This part closes the rear of an oil-filled housing around a 45 mm shaft. Take the floor of the housing's recess as datum, outward positive. The recess is 100 mm across and 8 deep, with eight M5 threads on an 88 mm circle and an O-ring of 80 mm outside diameter let into its floor. Inside it, a 75 mm bearing ends at -1 mm; its outer ring needs 0.2 mm of end float and must not come out further. Its inner ring turns and must stay free.

A machine plate lies flat on the housing face at +8 and centres on a 60 mm pilot, 3 mm high, which this part provides. It also holds a U-cup packing, 45 x 55 x 6, with its lips towards the oil. Oil pressure reaches 15 bar, and the shaft adds 196 N outward. Fitters must be able to get it out again. Yearly need: 400.

Oil at 15 bar on the ring between 80 and 45 mm pushes outward with 5.2 kN, about 675 N a screw with the shaft's load added. That is light work for 6061, turned from bar and anodised.

The machine plate needs a flat face, so the M5 heads sink 5.2 mm. That leaves 2.8 mm under each head, sheared at 675 / (π × 8.5 × 2.8) = 9 MPa.

A 74.8 mm spigot reaches in 0.8 mm and so leaves the bearing its 0.2 mm. It is relieved to 67 mm inside, clear of the inner ring. The packing sits in a closed groove 7 mm wide: a 1.5 mm rib keeps it in on the oil side, and a 45.5 mm bore backs its heel on the other.

The flange ends flush in its recess, with no edge to pry on. Four tapped M5 holes between the screws let a fitter jack it out.

CAD program (build123d, mm):

```python
"""Bearing flange. Z = 0 is the middle of the housing; the recess's floor is at Z = 27, and +Z points outward."""

from math import cos, radians, sin
from build123d import *

M5 = (5, 0.8, 4.2)
SCREW_SEAT = {5: (5.5, 9.5, 5.2), 6: (6.6, 11, 6.3), 8: (9, 14, 8.2)}  # hole, counterbore, its depth
LEAD_IN, EDGE_BREAK = 0.5, 0.3
SLIP = 0.06  # comes off the 100 mm rim, so that it enters the recess
HOUSING_D = 70
PILOT_D, PILOT_H = 60, 3
BEARING_D = 75
BEARING_W = 16
PACKING_D = 55
GLAND_L = 7
RING_RELIEF_D, RING_RELIEF, LIP_BORE = 67, 1, 45.5
RIB_BORE, RIB_T = 48, 1.5  # closes a packing's groove on the oil side
FLANGE_D, FLANGE_T, FLANGE_PCD, FLANGE_SCREWS = 100, 8, 88, 8
JACK_HOLES, JACK_ANGLE = 4, 22.5
END_FLOAT = 0.2
HUB_W = 20
FACE = HOUSING_D / 2
PILOT_FACE = FACE + PILOT_H
BEARING_END = HUB_W / 2 + BEARING_W
GLAND_MOUTH = BEARING_END + RING_RELIEF
GLAND_START = GLAND_MOUTH + RIB_T
GLAND_FLOOR = GLAND_START + GLAND_L
FLANGE_SEAT = FACE - FLANGE_T


def polar(r, angle):
    return r * cos(radians(angle)), r * sin(radians(angle))


def bolt_circle(d, count, start=0):
    return [polar(d / 2, start + 360 * k / count) for k in range(count)]


FLANGE_SPOTS = bolt_circle(FLANGE_PCD, FLANGE_SCREWS)
JACK_SPOTS = bolt_circle(FLANGE_PCD, JACK_HOLES, JACK_ANGLE)


def low_edge(d, z, size=LEAD_IN):
    return [(d - 2 * size, z), (d, z + size)]


def high_edge(d, z, size=LEAD_IN):
    return [(d, z - size), (d - 2 * size, z)]


def low_mouth(d, z, size=LEAD_IN):
    return [(d + 2 * size, z), (d, z + size)]


GLAND = [(RING_RELIEF_D, GLAND_MOUTH), *low_mouth(RIB_BORE, GLAND_MOUTH), (RIB_BORE, GLAND_START), (PACKING_D, GLAND_START),
         (PACKING_D, GLAND_FLOOR), (LIP_BORE, GLAND_FLOOR), (LIP_BORE, PILOT_FACE)]
FLANGE_INSIDE = [(RING_RELIEF_D, BEARING_END + END_FLOAT), *GLAND]
FLANGE_OUTSIDE = [(BEARING_D - 0.2, BEARING_END + END_FLOAT), (BEARING_D - 0.2, FLANGE_SEAT), *low_edge(FLANGE_D - SLIP, FLANGE_SEAT),
                  *high_edge(FLANGE_D - SLIP, FACE, EDGE_BREAK), (PILOT_D, FACE), *high_edge(PILOT_D, PILOT_FACE)]


def half_section(outside, inside=None):
    inside = inside or [(0, outside[0][1]), (0, outside[-1][1])]
    with BuildSketch(Plane.XZ) as section:
        Polygon(*[(d / 2, z) for d, z in outside + inside[::-1]], align=None)
    return section.sketch


def screw_seats(size):
    hole, well, depth = SCREW_SEAT[size]
    CounterBoreHole(hole / 2, well / 2, depth)


with BuildPart() as flange:
    revolve(half_section(FLANGE_OUTSIDE, FLANGE_INSIDE), Axis.Z)
    with Locations(Plane.XY.offset(FACE)):
        with Locations(*FLANGE_SPOTS):
            screw_seats(5)
        with Locations(*JACK_SPOTS):  # tapped, to jack the flange out
            Hole(M5[0] / 2)

result = flange.part
```
